- Upper half of the gearbox that drives a floor robot's side brush. It carries the motor and the upper ends of the gear pins.
- Datum: the brush's upright axis, on the motor's mounting face. Positions x / y in mm; depths run down.
- Motor on top at -6.0 / 2.8: collar 6 across, two M2 screws 8.5 either side of its centre, on a line at 16.6 degrees to x.
- First gear at -10.3 / 17.2, tip radius 12.4, top at 1.9. Second at 6.0 / 13.1, radius 13.6, top at 4.9. Brush gear on the datum, radius 11.2, top at 8.3.
- The two gears turn on 2 mm pins whose tops lie at 0.6; the lower half holds the other ends. Pin loads in a stall: 4 N first, 15 N second.
- The lower half meets it at 10.2, with 2.2 mm screws at 14.3 / -4.4 and -26.5 / 15.8.
- Hair and dust outside. 100,000 a year.

The gear centres decide the shape: the train folds back, so the motor stands almost over the brush. The case is an inverted tray round the three wheels, 10.2 mm deep, with roof and walls of 1.4 mm. Its walls keep 0.6 from the gears' tips at the rim and, with their draft, 0.5 at the top of the first gear.

ABS holds its size well and is strong enough for pin loads of 15 N. The whole piece lies in one half of the injection mould, so motor seat and pin holes can't shift against each other. It is fed through the roof, beside the motor.

The pins press into blind holes of 1.98 mm, which start 0.6 below the top, so dust can't enter past them. The second gear's pin carries most, and its post reaches down to 4.8, which gives 4.2 mm of grip. The first gear sits close under the roof; its pin has only 1.2 mm of grip, enough for 4 N with the lower end held too. Each post ends 0.1 above its gear and takes its thrust.

A 6.1 mm hole centres the motor's collar. Two bosses at the rim take the lower half's screws.

The model, in build123d:

```python
"""Brush case, as it stands in the robot: the brief's datum lies at x -91, y -97, z 43, and depths run toward -z."""

import math
from build123d import *

DRAFT = 0.6  # degrees, on ribs, bores and hidden walls
CASE_COVE = 0.6
BIG, SMALL = 2.6, 2.2  # thread-forming screws, 8 and 6.5 long
BOSS = {BIG: 5.6, SMALL: 4.6}
PILOT = {BIG: 2.05, SMALL: 1.75}
LEAD_IN = 0.3  # chamfer at the mouth of pilot holes
SHIFT = 0.3
PINION = (0.5, 12, 3)
FIRST_WHEEL, FIRST_PINION = (0.5, 48, 2.5), (0.6, 12, 3.7)
SECOND_WHEEL, SECOND_PINION = (0.6, 44, 2.8), (0.6, 12, 4.55)
BRUSH_WHEEL = (0.6, 36, 4)
CASE_WALL = 1.4
CASE_SPLIT = 10.2
GEAR_DEPTH = {"pinion": 1.7, "first": 1.9, "second": 4.9, "output": 8.3}
GEAR_PIN = 2
PIN_FLOOR = 0.6


def polar(r, angle, about=(0, 0)):
    return about[0] + r * math.cos(math.radians(angle)), about[1] + r * math.sin(math.radians(angle))


def bearing_of(a, b):
    return math.degrees(math.atan2(b[1] - a[1], b[0] - a[0]))


def mesh(gear, other):
    """Centre distance of two gears."""
    return gear[0] * (gear[1] + other[1]) / 2


def tight(d):
    """The moulded seat of a pin or bush: one per cent smaller, 0.1 at most."""
    return d - min(d / 100, 0.1)


def tip(wheel):
    return wheel[0] * (wheel[1] / 2 + 1 - SHIFT)


BRUSH = (-91, -97)
BRUSH_FACE_Z = 43
BRUSH_SECOND = polar(mesh(BRUSH_WHEEL, SECOND_PINION), 65.4, BRUSH)
BRUSH_FIRST = polar(mesh(SECOND_WHEEL, FIRST_PINION), 166, BRUSH_SECOND)
BRUSH_MOTOR = polar(mesh(FIRST_WHEEL, PINION), -73.4, BRUSH_FIRST)
BRUSH_SCREWS = [polar(15, -17, BRUSH), polar(16.2, 185, BRUSH_FIRST)]


def discs(points, d):
    with BuildSketch() as sketch:
        with Locations(*[p[:2] for p in points]):
            Circle(d / 2)
    return sketch.sketch


def disc(at, d):
    return discs([at], d)


def link(a, b, wide):
    with BuildSketch() as sketch:
        with Locations(((a[0] + b[0]) / 2, (a[1] + b[1]) / 2)):
            SlotCenterToCenter(math.dist(a, b), wide, rotation=bearing_of(a, b))
    return sketch.sketch


def drawn(sketches, start, end, taper=DRAFT, on=Plane.XY, r=0):
    """Extrudes from start to end; the solids narrow on the way by taper, and r rounds the edges of their end."""
    solids, way = [], math.copysign(1, end - start)
    for sketch in sketches if isinstance(sketches, list) else [sketches]:
        for face in sketch.faces():
            solid = Solid.extrude(face, (0, 0, end - start))
            if taper:
                sides = [f for f in solid.faces() if abs(f.normal_at().Z) < 0.5]
                solid = solid.draft(sides, Plane((0, 0, 0), z_dir=(0, 0, way)), taper)
            if r:
                solid = solid.fillet(r, solid.faces().sort_by(Axis.Z, reverse=way > 0)[0].edges())
            solids.append(on.location * Pos(0, 0, start) * solid)
    return solids


def pad(sketches, start, end, taper=DRAFT, on=Plane.XY, r=0):
    add(drawn(sketches, start, end, taper, on, r))


def pocket(sketches, start, end, taper=DRAFT, on=Plane.XY, r=0):
    add(drawn(sketches, start, end, taper, on, r), mode=Mode.SUBTRACT)


def softened(sketch, r):
    """The outline with all of its corners rounded."""
    face = sketch.faces()[0]
    sides = face.outer_wire().order_edges()
    corners = [a @ 1 for a, b in zip(sides, sides[1:] + sides[:1]) if (a % 1).get_angle(b % 0) > 1]
    return face.fillet_2d(r, [face.vertices().sort_by_distance(p)[0] for p in corners])


def lead_in(points, d, mouth, floor, on=Plane.XY):
    pocket(discs(points, d + 2 * LEAD_IN), mouth, mouth + math.copysign(LEAD_IN + 0.1, floor - mouth), 45, on)


def pilots(points, screw, mouth, floor, on=Plane.XY):
    pocket(discs(points, PILOT[screw]), mouth, floor, on=on)
    lead_in(points, PILOT[screw], mouth, floor, on)


def motor_screws(motor, gear, half):
    return [polar(half, bearing_of(gear, motor) + a, motor) for a in (90, -90)]


def gear_room(wheels, motor, screws, more=0):
    """The outline round a train's wheels, its motor pinion and the motor's screw heads."""
    room = link(*screws, 6.2 + 2 * more) + disc(motor[0], 2 * (motor[1] + more))
    for at, wheel in wheels:
        room += disc(at, 2 * (tip(wheel) + 0.6 + more))
    return room + [link(s, wheels[-1][0], 6 + 2 * more) for s in screws]


BRUSH_WHEELS = [(BRUSH, BRUSH_WHEEL), (BRUSH_SECOND, SECOND_WHEEL), (BRUSH_FIRST, FIRST_WHEEL)]
BRUSH_MOTOR_SCREWS = motor_screws(BRUSH_MOTOR, BRUSH_FIRST, 8.5)
BRUSH_FACE = Plane.XY.offset(BRUSH_FACE_Z)


def brush_room(more=0):
    return gear_room(BRUSH_WHEELS, (BRUSH_MOTOR, 4.4), BRUSH_MOTOR_SCREWS, more)


with BuildPart() as case:
    pad(brush_room(CASE_WALL) + discs(BRUSH_SCREWS, BOSS[SMALL] + 0.2), 0, -CASE_SPLIT, on=BRUSH_FACE)
    pocket(softened(brush_room(), CASE_COVE), -CASE_SPLIT, -CASE_WALL, on=BRUSH_FACE, r=CASE_COVE)
    pad(disc(BRUSH_FIRST, 4.6), -1, 0.1 - GEAR_DEPTH["first"], 0, BRUSH_FACE)
    pad(disc(BRUSH_SECOND, 4.6), -1, 0.1 - GEAR_DEPTH["second"], on=BRUSH_FACE)
    pocket([discs([BRUSH_FIRST, BRUSH_SECOND], tight(GEAR_PIN))], -PIN_FLOOR, -CASE_SPLIT, 0, BRUSH_FACE)
    pocket([disc(BRUSH_MOTOR, 6.1), discs(BRUSH_MOTOR_SCREWS, 2.2)], 1, -CASE_WALL, 0, BRUSH_FACE)
    pilots(BRUSH_SCREWS, SMALL, -CASE_SPLIT, 6 - CASE_SPLIT, BRUSH_FACE)

result = case.part
```
